- Upright pivot on which a floor robot's front caster swivels without end.
- Heights run up from the bottom of a recess in the caster's cup. The recess is 7.4 across and 1.4 deep, and the caster's wheel turns 0.4 below its mouth.
- Cup: bore 3.97, from 0 to 5.4. The stem turns with the cup.
- Thrust washer, 4.3 bore: 5.4 to 6.2.
- Chassis boss: bore 4.15 to 4.25, from 6.2 to 15.2. The stem turns in it, greased.
- A circuit board lies 13 above the boss.
- Worst load: the whole robot with water, 34 N, on a wheel that trails 5.5 behind the stem.
- The caster must not drop out when the robot is lifted.
- Damp floors. 50,000 a year.

A trailing wheel bends the stem: 34 N × 5.5 mm = 187 N·mm. On a 4 mm round that is 187/6.3 = 30 MPa, little for steel, so 4 mm stays.

At 50,000 a year the shape suits cold heading from C10C wire: one blow, no chips. The head is 7 mm across and 1.4 mm thick, so it fills the cup's recess and stays clear of the wheel. The shank presses into the 3.97 mm bore and turns freely in the boss.

To hold the caster up, a groove 3.2 mm across and 0.65 mm wide takes a standard retaining clip. It starts 15.35 mm from the head's seat, just past the boss. The shank runs 2 mm beyond it, to 18 mm, well short of the board. The groove is rolled, since a heading die can't form it.

A 0.4 mm chamfer leads the tip into the bores, and 5 µm of zinc keeps off rust from wet floors.

CAD program (build123d, mm):

```python
"""Caster stem.

z = 0 is the bottom of the cup's recess, as in the brief, but z runs down: the shank lies at negative z.
CUP_FLOOR (the recess's mouth) and STEM_BOSS (the boss's upper end) are depths below the robot's top.
"""

from math import atan2, cos, tan
from build123d import *

CUT = Mode.SUBTRACT
CUP_FLOOR = 73.6
STEM_D = 4
STEM_L = 18
STEM_HEAD = (7, 1.4)
STEM_BOSS = 57


def outline(corners, grow=0.0):
    """A face through corners (x, y, radius), its sides moved outward by grow."""
    points = [Vector(c[0], c[1]) for c in corners]
    radii = [c[2] if len(c) > 2 else 0 for c in corners]
    if sum(a.cross(b).Z for a, b in zip(points, points[1:] + points[:1])) < 0:
        points, radii = points[::-1], radii[::-1]
    ends = []
    for k, (p, r) in enumerate(zip(points, radii)):
        a, b = (p - points[k - 1]).normalized(), (points[(k + 1) % len(points)] - p).normalized()
        turn = atan2(a.cross(b).Z, a.dot(b))
        out = Vector(a.Y + b.Y, -a.X - b.X).normalized()
        p += out * (grow / cos(turn / 2))
        way = 1 if turn > 0 else -1
        r = max(r + way * grow, 0) if r else 0
        reach = r * abs(tan(turn / 2))
        ends.append((p - a * reach, p - out * (way * r * (1 / cos(turn / 2) - 1)), p + b * reach, r))
    edges = []
    for k, (start, middle, end, r) in enumerate(ends):
        edges.append(Edge.make_line(ends[k - 1][2], start))
        if r:
            edges.append(Edge.make_three_point_arc(start, middle, end))
    return Face(Wire(edges))


def turned(profile, at=(0, 0)):
    """A body of revolution from (radius, z, corner radius)."""
    return Solid.revolve(Plane.XZ * outline(profile), 360, Axis.Z).moved(Pos(*at))


STEM_Z = CUP_FLOOR - STEM_HEAD[1]
CLIP_GROOVE = (3.2, STEM_BOSS - 0.8 - STEM_Z, STEM_BOSS - 0.15 - STEM_Z)  # DIN 6799 3.2: diameter, from, to


def stem_profile():
    r = STEM_D / 2
    return [(0, -STEM_L), (r - 0.4, -STEM_L), (r, 0.4 - STEM_L), (r, 0), (STEM_HEAD[0] / 2, 0),
            (STEM_HEAD[0] / 2, STEM_HEAD[1] - 0.3), (STEM_HEAD[0] / 2 - 0.3, STEM_HEAD[1]), (0, STEM_HEAD[1])]


with BuildPart() as stem:
    add(turned(stem_profile()))
    add(turned([(r, z) for r, z in ((CLIP_GROOVE[0] / 2, CLIP_GROOVE[1]), (STEM_D, CLIP_GROOVE[1]),
                                    (STEM_D, CLIP_GROOVE[2]), (CLIP_GROOVE[0] / 2, CLIP_GROOVE[2]))]), mode=CUT)

result = stem.part
```
